Eight pivots in the lift linkage of a mower need a replaceable bearing. In each, a 6 mm steel plate with a reamed 16 mm eye swings on a fixed steel sleeve, 11.9 mm across. The sleeve holds two steel faces 9.4 mm apart, one on each side of the plate: the arm that it is bolted to, and its own 20 mm head. The plate must not scrape on the arm.

The worst pull is 700 N across the sleeve, when a single tie bar carries half the lifting load. The plate swings 69 degrees, slowly, a few dozen times a day, in dust and wet cuttings. Greasing can't be relied on. Yearly need: 2,400.

The plate is only 6 mm thick, so a bare eye would wear quickly and take the whole plate with it. A pressed bronze bush gives a better running pair and can be pressed out.

The body is 16.05 mm across, 0.05 over the eye, and 6 mm long, flush with the plate. The 12 mm bore runs on the 11.9 mm sleeve. A flange, 22 mm across and 2 mm thick, sits on the arm's side. It keeps the plate off the arm and adds to the bearing length. Plate and flange fill 8 of the 9.4 mm, so the joint keeps 1.4 mm of side play and won't jam on a slightly bent arm.

With chamfers taken off, 7.4 mm of bore carries 700 N at about 8 MPa. I choose phosphor bronze, turned from bar, parted off and faced to length.

CAD program (FreeCAD, mm):

```python
"""Link bush."""

import FreeCAD as App
import Part
from FreeCAD import Vector

LINK_T = 6
LINK_PIN = 12
LINK_SEAT = 16
LINK_FLANGE = 2


def half_section(points):
    """The half section of a turned piece from points (radius, z), running anticlockwise."""
    corners = [Vector(r, 0, z) for r, z in points]
    return Part.Face(Part.makePolygon(corners + [corners[0]]))


bore = LINK_PIN
outer = LINK_SEAT + 0.05
length = LINK_T
flange = 22
flange_t = LINK_FLANGE
edge = 0.3

# Outer corners are chamfered by edge
bush = half_section([
    (bore / 2, -length + edge),
    (bore / 2 + edge, -length),
    (outer / 2 - edge, -length),
    (outer / 2, -length + edge),
    (outer / 2, 0),
    (flange / 2 - edge, 0),
    (flange / 2, edge),
    (flange / 2, flange_t - edge),
    (flange / 2 - edge, flange_t),
    (bore / 2 + edge, flange_t),
    (bore / 2, flange_t - edge),
]).revolve(Vector(0, 0, 0), Vector(0, 0, 1), 360)

result = bush
Part.show(result)
```
